- Lifts one corner of a small racing quadcopter, turning anticlockwise seen from above.
- Wanted: at least 7 N at 19,000 rpm, for no more than 0.125 N m.
- Datum: the motor's seat, 13 mm across, at height 0. The shaft is 5 mm, plain up to 5.2 mm and M5 right-hand above that, ending at 15.7 mm.
- A flanged nut, 11.8 mm across and 7.1 mm high, clamps the propeller. The last 0.6 mm of the shaft is chamfer, and the nut needs full thread.
- The motor's bell, 27.9 mm across, turns 3.1 mm below the seat.
- Nothing else stands within 80 mm of the axis at blade height.
- Grass strikes and crashes are normal, so this is a consumable: 4,000 a year plus spares.

Blades that hit the ground should bend before they shatter, which points to polycarbonate, injection moulded. Three blades reach 70 mm radius. By estimate they lift 8.2 N for 0.098 N m at 19,000 rpm; a thrust test must confirm this.

At 15 mm radius, 1.3 g of blade centred at 37 mm pulls about 190 N. Over 26 mm² that is 7 MPa. Lift adds roughly 10 to 15 MPa in bending, still modest for this plastic. The blade thins from 2.9 mm beside the hub to 1.1 mm at the tip, and its edges are blunt where the mould parts.

The hub is 8 mm high, the most that leaves the nut full thread. Its bore is 5.02 mm over the plain shank, which centres it, and opens to 5.3 mm from 4.8 mm up, clear of the thread. Three pockets from below, between the blades, thin the hub's heavy wall so that it cools more evenly.

CAD program (CadQuery, mm):

```python
"""Propeller CCW."""

import cadquery as cq
from math import cos, radians, sin, sqrt, tan

DRAFT = 1
LEAD_IN = 0.3
HUB_D, HUB_H, BLADES = 14.5, 8, 3
PROP_BORE, LAND_H, THREAD_CLEAR = 5.02, 4.8, 5.3  # reamed where it centres on the motor's plain 5 h6 shank, drilled clear of the thread above
POCKET_R, POCKET_W, POCKET_ARC, POCKET_H = 4.9, 1.8, 70, 5.5
BLADE = [(3, 4.8, 5, -3.6, 2.2, 3.8), (8, 7, 5.6, -5.4, 0.8, 2.9), (15, 8.5, 6.3, -6.7, -1.1, 2), (25, 9.7, 6.8, -7.5, -1.4, 1.8), (37, 10.4, 6.7, -6.7, 0.6, 1.6),
         (48, 10.3, 6.5, -4.6, 2.4, 1.5), (57, 9.5, 6.3, -2.9, 3.4, 1.4), (63, 7.9, 5.9, -2, 3.8, 1.3), (67, 5.5, 5.4, -1.6, 4.1, 1.2), (69, 3.3, 4.9, -1.5, 4.2, 1.2),
         (70, 1.4, 4.6, -1.4, 4.2, 1.1)]
CAMBER = 0.025


def half_section(points):
    """The section of a turned piece, as (radius, z)."""
    return cq.Workplane("XZ").polyline(points).close()


def arc_slot_sketch(radius, arc, width):
    """A round-ended slot along an arc that is centred on +x."""
    inner, outer = radius - width / 2, radius + width / 2
    c, s = cos(radians(arc / 2)), sin(radians(arc / 2))
    return (
        cq.Workplane("XY")
        .moveTo(outer * c, -outer * s)
        .threePointArc((outer, 0), (outer * c, outer * s))
        .tangentArcPoint((inner * c, inner * s), relative=False)
        .threePointArc((inner, 0), (inner * c, -inner * s))
        .tangentArcPoint((outer * c, -outer * s), relative=False)
        .close()
    )


def camber_line(row, s):
    """y and z of a blade section's middle line; s runs from 0 at the trailing edge to 1 at the leading edge."""
    _, lead_y, lead_z, trail_y, trail_z, _ = row
    return trail_y + s * (lead_y - trail_y), trail_z + s * (lead_z - trail_z) + 4 * CAMBER * (lead_y - trail_y) * s * (1 - s)


def blade_section(row):
    """An airfoil that is fuller toward its leading edge and blunt at both edges, where the mould parts."""
    angles = [radians(angle) for angle in range(0, 181, 20)]
    places = [(1 - cos(angle)) / 2 for angle in angles]
    sides = []
    for face in (1, -1):
        half = face * row[5] / 2
        points = [cq.Vector(row[0], y, z + half * sqrt(1 - (2 * s - 1) ** 4) * (0.85 + 0.25 * s)) for s in places for y, z in [camber_line(row, s)]]
        tangents = [cq.Vector(0, 0.3 * abs(half), 1.2 * half), cq.Vector(0, -0.3 * abs(half), -1.5 * half)]
        sides.append(cq.Edge.makeSpline(points, tangents=tangents, parameters=angles, scale=False))
    return cq.Wire.assembleEdges(sides)


def make_propeller_ccw():
    """Turns anticlockwise, seen from above."""
    waist = HUB_D / 2 - HUB_H / 2 * tan(radians(2 * DRAFT))
    land, clear = PROP_BORE / 2, THREAD_CLEAR / 2
    blade = cq.Workplane(obj=cq.Solid.makeLoft([blade_section(row) for row in BLADE]))
    prop = half_section([(0, 0), (waist, 0), (HUB_D / 2, HUB_H / 2), (waist, HUB_H), (0, HUB_H)]).revolve(360, (0, 0, 0), (0, 1, 0))
    for k in range(BLADES):
        prop = prop.union(blade.rotate((0, 0, 0), (0, 0, 1), 360 * k / BLADES))
    bore = half_section(
        [(0, 0), (land + LEAD_IN, 0), (land, LEAD_IN), (land, LAND_H - (clear - land) / tan(radians(59))), (clear, LAND_H), (clear, HUB_H), (0, HUB_H)]
    ).revolve(360, (0, 0, 0), (0, 1, 0))
    prop = prop.cut(bore)
    pocket = arc_slot_sketch(POCKET_R, POCKET_ARC, POCKET_W).extrude(POCKET_H, taper=DRAFT)
    for k in range(BLADES):
        prop = prop.cut(pocket.rotate((0, 0, 0), (0, 0, 1), 180 / BLADES + 360 * k / BLADES))
    return prop


result = make_propeller_ccw()
```
